Coolant must not get in under the feedback receptacle of a servo motor, where its square flange sits on a flat on the encoder cover. The flange is 38.1 mm square. From its centre, the flat reaches at least 19 mm to every side and has a 27.6 mm square opening with 5 mm corner radii; the receptacle's rear shell, 26 mm across, passes through it. Four metal collars, 5 mm across, stand at the corners of a 29.4 mm square and hold flange and flat exactly 0.8 mm apart; an M3 screw goes into each, with a sealing washer under its head. The joint is static, sees oil and warmth, and is made 20,000 times a year.

A static joint between two flats needs only a sheet gasket, and NBR resists coolant and oil. It is cut on a steel-rule die, which costs little and needs no mould.

The sheet is 1 mm thick. The collars stop the flange at 0.8 mm, so the rubber is squeezed by a fifth however hard the screws are tightened.

The outline is 37.6 mm square, 0.25 mm inside the flange on each side, so it lies wholly under the flange when it is laid. Rubber keeps its volume: squeezed to 0.8 mm, a strip 4.8 mm wide grows to 6 mm, 0.6 mm at each edge. In the middle of each side it therefore swells about 0.35 mm past the flange, which does no harm. The four holes are 5.4 mm, 0.2 mm clear of the collars all round; rubber caught on a collar would hold the flange up. The centre hole is 28 mm, which clears the rear shell by 1 mm and leaves about 4.8 mm of sealing width at the middle of each side. The seal is narrowest at the collars, with 1.4 mm of rubber outside each hole and about 0.6 mm between the hole and the opening's corner.

CAD program (OpenSCAD, mm):

```openscad
// Feedback gasket.

$fn = 96;

GASKET_T = 1;
GASKET_LESS = 0.4;
GASKET_HOLE = 5.4;
TURRET_W = 38;
TURRET_HOLE = 27;
FEEDBACK_HOLES = 29.4;  // size 20, 1 1/4-18 UNEF
BOX_CORNER = 3.5;

module rounded_square(side, r) {
    offset(r = r)
        square(side - 2 * r, center = true);
}

module gasket() {
    linear_extrude(GASKET_T)
        difference() {
            rounded_square(TURRET_W - GASKET_LESS, BOX_CORNER);
            circle(TURRET_HOLE / 2 + 0.5);
            for (x = [-1, 1], y = [-1, 1])
                translate([x, y] * FEEDBACK_HOLES / 2)
                    circle(GASKET_HOLE / 2);
        }
}

gasket();
```
